The link from shoulder to elbow of a desktop robot arm swings between two cheeks 46 mm apart. The elbow axis is 135 mm above the shoulder axis, which is the datum. At the elbow a 27 mm wide forearm turns between two flanged bearings of 13 mm outside diameter, loaded with up to 250 N.

At the shoulder the far side takes a drive hub with an 11.96 mm pilot and four M3 threads on an 18 mm circle, passing 2.64 N m. The near side rides on a 21 mm bearing. Rods move inside the link, up to 45.5 mm behind the line of the axes. Their eyes reach 48.3 mm there when level with either axis. Leaning back, the link must stop with a rear edge, 13 mm above the shoulder, on two fixed ledges. A snap-on rear cover, elbow caps with 2.8 mm pegs and two M2.5 cross-posts attach to it. Build rate: 300 a year.

A channel gives both bearing walls and a stiff back in one piece, and at 300 a year folding needs only a plain U-die. I use 2.5 mm 6061 in the T4 temper, which folds at an inside radius equal to its thickness; T6 is liable to crack there.

The outside is 37 mm wide, leaving 4.5 mm to each cheek and 2.5 mm inside on each side of the forearm. At 50 mm deep, the back clears the rods by 2 mm. It runs only from 13 to 119 mm above the shoulder, because the rods' eyes would strike it beyond. Its lower edge is the stop.

The sides carry 72 x 18 mm windows, and the back has a 56 x 24 mm opening. The cover's slots lie about 2 mm from the bends, and the back's opening 1.5 mm. They would distort if cut in the flat, so the windows, opening and slots are milled after folding. Both sides are then reamed in line, so that the elbow bearings share an axis. The piece is anodised with its three bearing seats plugged, because a film of 10 µm would take about 10 µm off their bores and double the bearings' grip.

The part in build123d (millimetres):

```python
"""Upper arm."""

import math
from build123d import *

UPPER_LENGTH = 135
LEAD = 0.3
SEAT_GRIP = 0.01  # the flanged bearings' seats are reamed to N7
CLEAR = {2: 2.4, 2.5: 2.9, 3: 3.4, 4: 4.5}
SHEET, BEND_R = 2.5, 2.5
UPPER_HALF, UPPER_DEPTH, UPPER_WEB, UPPER_SIDE = 18.5, 50, (13, 119), (-7, 132)
HEEL_R, HEEL_RUN, HEAD_R, HEAD_BACK = 15.5, 24.5, 30, 11
UPPER_WINDOW_AT, UPPER_WINDOW_L, UPPER_WINDOW_W = (25, 70), 72, 18
WEB_OPENING_L, WEB_OPENING_W, WEB_OPENING_R = 56, 24, 4
UPPER_POSTS = [(3.5, 47.5), (3.5, 92.5)]
UPPER_COVER_AT = 69.5
CATCH_L = 10
CATCH_W = 2.5
CATCH_DOWN = 8.5
CATCH_PITCH = 46
PEG_HOLE = 3
PEGS = [(9, 12), (9, -12)]
PIVOT_BEARING = (5, 9, 3, 10.2, 0.6)  # MF95ZZ: 169 N static, against 20 N in the levelling rods
ELBOW_BEARING = (5, 13, 4, 15, 1)  # F695ZZ, in the drive rod too: 430 N static, against 239 N when the drive stalls
ROCKER_BEARING = (8, 12, 3.5, 13.6, 0.8)  # MF128ZZ
SHOULDER_BEARING = (15, 21, 4, 23, 0.8)  # F6702ZZ
PIVOT_SEAT, ELBOW_SEAT, ROCKER_SEAT, SHOULDER_SEAT = (sizes[1] - SEAT_GRIP for sizes in (PIVOT_BEARING, ELBOW_BEARING, ROCKER_BEARING, SHOULDER_BEARING))
HUB_PILOT_D, HUB_PCD = 12, 18
HIGH = (Align.CENTER, Align.CENTER, Align.MAX)


def polar(radius, angle):
    return radius * math.cos(math.radians(angle)), radius * math.sin(math.radians(angle))


def wrap(*circles):
    """The face that a band round the circles (x, y, radius) encloses; they are given anticlockwise."""
    pairs = list(zip(circles, circles[1:] + circles[:1]))
    normals = [math.degrees(math.atan2(b[1] - a[1], b[0] - a[0]) - math.acos((a[2] - b[2]) / math.dist(a[:2], b[:2]))) for a, b in pairs]
    edges = []
    for (a, b), before, after in zip(pairs, normals[-1:] + normals[:-1], normals):
        if a[2]:
            edges.append(Edge.make_circle(a[2], Plane(origin=a[:2]), before, before + (after - before) % 360))
        edges.append(Edge.make_line(*[Vector(*c[:2]) + Vector(*polar(c[2], after)) for c in (a, b)]))
    return Face(Wire(edges))


HUB_SCREWS = [polar(HUB_PCD / 2, 45 + 90 * k) for k in range(4)]


def channel_section(half, depth):
    """A U that opens toward -x, with the outside of its web at x = depth."""
    with BuildSketch() as section:
        for inset, mode in ((0, Mode.ADD), (SHEET, Mode.SUBTRACT)):
            with Locations((depth - inset, 0)):
                RectangleRounded(3 * depth, 2 * (half - inset), BEND_R + SHEET - inset, align=(Align.MAX, Align.CENTER), mode=mode)
    return section.sketch


side = UPPER_DEPTH - BEND_R - SHEET
with BuildPart() as arm:
    with BuildSketch(Plane.XZ):
        add(wrap((0, 0, HEEL_R), (side, UPPER_SIDE[0], 0), (0, HEEL_RUN, 0)))
        Polygon((0, HEEL_RUN), (side, UPPER_SIDE[0]), (side, UPPER_WEB[0]), (UPPER_DEPTH, UPPER_WEB[0]), (UPPER_DEPTH, UPPER_WEB[1]),
                (side, UPPER_WEB[1]), (side, UPPER_SIDE[1]), (0, UPPER_SIDE[1]), align=None)
        with Locations((HEAD_BACK, UPPER_LENGTH)):
            Circle(HEAD_R)
            with Locations(*PEGS):
                Circle(PEG_HOLE / 2, mode=Mode.SUBTRACT)
        with Locations(UPPER_WINDOW_AT):
            SlotOverall(UPPER_WINDOW_L, UPPER_WINDOW_W, rotation=90, mode=Mode.SUBTRACT)
        with Locations((0, UPPER_LENGTH)):
            Circle(ELBOW_SEAT / 2, mode=Mode.SUBTRACT)
        with Locations(*UPPER_POSTS):
            Circle(CLEAR[2.5] / 2, mode=Mode.SUBTRACT)
        with Locations(*[(UPPER_DEPTH - CATCH_DOWN, UPPER_COVER_AT + k * CATCH_PITCH / 2) for k in (-1, 1)]):
            SlotOverall(CATCH_L, CATCH_W, rotation=90, mode=Mode.SUBTRACT)
        Circle(HUB_PILOT_D / 2, mode=Mode.SUBTRACT)
    extrude(amount=UPPER_HALF, both=True)
    extrude(channel_section(UPPER_HALF, UPPER_DEPTH), 2 * UPPER_LENGTH, both=True, mode=Mode.INTERSECT)
    with BuildSketch(Plane.YZ.offset(side)):
        with Locations((0, UPPER_COVER_AT)):
            RectangleRounded(WEB_OPENING_W, WEB_OPENING_L, WEB_OPENING_R)
    extrude(amount=BEND_R + SHEET, mode=Mode.SUBTRACT)
    with BuildSketch(Plane.XZ):  # the near side's seat for the 21 mm shoulder bearing
        Circle(SHOULDER_SEAT / 2)
    extrude(amount=UPPER_HALF, mode=Mode.SUBTRACT)
    with BuildSketch(Plane.XZ):  # the far side is screwed to the hub
        with Locations(*HUB_SCREWS):
            Circle(CLEAR[3] / 2)
    extrude(amount=-UPPER_HALF, mode=Mode.SUBTRACT)
    for at, side_y, size in (((0, UPPER_LENGTH), -1, ELBOW_SEAT), ((0, UPPER_LENGTH), 1, ELBOW_SEAT), ((0, 0), -1, SHOULDER_SEAT)):
        with Locations(Location((at[0], side_y * UPPER_HALF, at[1]), (-90 * side_y, 0, 0))):
            Cone(size / 2, size / 2 + LEAD, LEAD, align=HIGH, mode=Mode.SUBTRACT)

result = arm.part
```
